During trials a safety line hangs over a walking robot and catches it if it falls. This part gives the line's hook a hold on the robot's back.
- It stands on a flat deck with two M3 threads, 25 mm to each side of the middle plane.
- A circuit board begins 19 mm behind the line through those threads; stay in front of it.
- The hook is 12 mm thick and comes from above.
- The robot weighs up to 4.5 kg. Allow three times that for a snatch: 132 N.
- Dry laboratory, two pieces a year.

An 18 mm hole gives the 12 mm hook room to swing. The ring round it is 5 mm thick and 11 mm wide. With a mean radius of 11.5 mm, the snatch bends it by 132 × 11.5 / π = 483 N mm, or about 11 MPa on that section. Printed PA12 can take this, provided that the layers run round the ring, so the piece is printed on its back.

The ring widens into a foot on a 5 mm base plate. It stands 12.5 mm behind the screws, so a pull tries to tip the base forward. The plate therefore runs on 10 mm ahead of the screws; each screw then holds 132 × 22.5 / (10 × 2) = 149 N. The screws pass through slots 19 mm long, which leave room to set the eye further forward.

The part in build123d (millimetres):

```python
"""Lifting eye. It stands on the deck at z = 0, with the middle plane at y = 0. The robot's head points to -x, and the deck's two threads lie at x = -23."""

from build123d import *

PLATE = 5
EYE_BASE_X = (-33, -5)
EYE_BASE_HALF = 35
EYE_SLOT_X = (-28, -9)
EYE_SLOT_Y = 25
EYE_WIDTH, EYE_OUTER, EYE_HOLE, EYE_HEIGHT, EYE_FOOT, EYE_SLOT = 11, 28, 18, 24, 20, 3.6

centre = PLATE + EYE_HEIGHT
with BuildPart() as eye:
    with BuildSketch():
        with Locations((sum(EYE_BASE_X) / 2, 0)):
            RectangleRounded(EYE_BASE_X[1] - EYE_BASE_X[0], 2 * EYE_BASE_HALF, 1.5)
        with Locations((sum(EYE_SLOT_X) / 2, -EYE_SLOT_Y), (sum(EYE_SLOT_X) / 2, EYE_SLOT_Y)):
            SlotOverall(EYE_SLOT_X[1] - EYE_SLOT_X[0], EYE_SLOT, mode=Mode.SUBTRACT)
    extrude(amount=PLATE)
    with BuildSketch(Plane.YZ.offset(EYE_BASE_X[1])):
        with BuildLine():
            ThreePointArc((EYE_OUTER / 2, centre), (0, centre + EYE_OUTER / 2), (-EYE_OUTER / 2, centre))
            for way in (-1, 1):
                TangentArc((way * EYE_OUTER / 2, centre), (way * EYE_FOOT, PLATE), tangent=(0, -1))
            Line((-EYE_FOOT, PLATE), (EYE_FOOT, PLATE))
        make_face()
        with Locations((0, centre)):
            Circle(EYE_HOLE / 2, mode=Mode.SUBTRACT)
    extrude(amount=EYE_WIDTH, dir=(-1, 0, 0))

result = eye.part
```
